- Closes the rear of a white cabinet and keeps its frame square.
- The frame's opening is 468 mm wide and 968 high. All four boards around it have a groove 3.5 mm wide and 7 deep.
- It is slid down the side grooves first; the cabinet's top is then lowered onto it.
- Two steel wall brackets, 25 mm wide, are already fixed under the top, centred 160 mm either side of the middle. They run rearward through this panel's plane, and their wall legs hang behind it, down to 65 mm below the top's inner face.
- Each bracket takes a wall screw with a 10 mm head, anywhere from 35 to 55 mm below that face. It is driven from inside the cabinet.
- It carries no drawer load.
- Yearly need: 1,500.

Squaring the frame takes a close fit more than thickness. I use 3 mm MDF, painted white and routed to 481.5 x 981.5 mm. That leaves only 0.5 mm of play between opposite groove floors, so the frame can hardly lean before the panel's edges stop it.

The brackets come down with the top, so the panel needs two notches open at its upper edge; closed windows could not let them in. Each notch is 30 mm wide, which gives the 25 mm bracket 2.5 mm on either side. It reaches 70 mm below the top's inner face. Its round end is centred 55 mm down, level with the lowest screw position, so the 10 mm head has 10 mm of room around it and a driver can reach it. The round end is also what a router cutter leaves.

The model, in FreeCAD:

```python
"""Back. Inner face on z = 0."""

import FreeCAD as App
import Part
from FreeCAD import Vector

WIDTH = 500
HEIGHT = 1000
BOARD = 16
INNER_W, INNER_H = WIDTH - 2 * BOARD, HEIGHT - 2 * BOARD
BACK_T = 3
BACK_GROOVE_DEEP = 7
BACK_PLAY = 0.5  # between the grooves' floors: the close fit holds the carcass square
BACK_W, BACK_H = (size + 2 * BACK_GROOVE_DEEP - BACK_PLAY for size in (INNER_W, INNER_H))
BRACKET_X = (-160, 160)
ANCHOR_DOWN, ANCHOR_SLOT = 45, 20  # the wall screw under the top, and its slot for levelling
NOTCH_W = 30
NOTCH_AT = [(x, INNER_H / 2 - ANCHOR_DOWN - ANCHOR_SLOT / 2) for x in BRACKET_X]

back = Part.makeBox(BACK_W, BACK_H, BACK_T, Vector(-BACK_W / 2, -BACK_H / 2, -BACK_T))
for x, y in NOTCH_AT:
    r = NOTCH_W / 2
    top_left, top_right = Vector(x - r, BACK_H / 2, 0), Vector(x + r, BACK_H / 2, 0)
    left, right = Vector(x - r, y, 0), Vector(x + r, y, 0)
    outline = Part.Wire([
        Part.LineSegment(top_left, left).toShape(),
        Part.Arc(left, Vector(x, y - r, 0), right).toShape(),
        Part.LineSegment(right, top_right).toShape(),
        Part.LineSegment(top_right, top_left).toShape(),
    ])
    notch = Part.Face(outline).extrude(Vector(0, 0, -BACK_T))
    back = back.cut(notch)

result = back
Part.show(result)
```
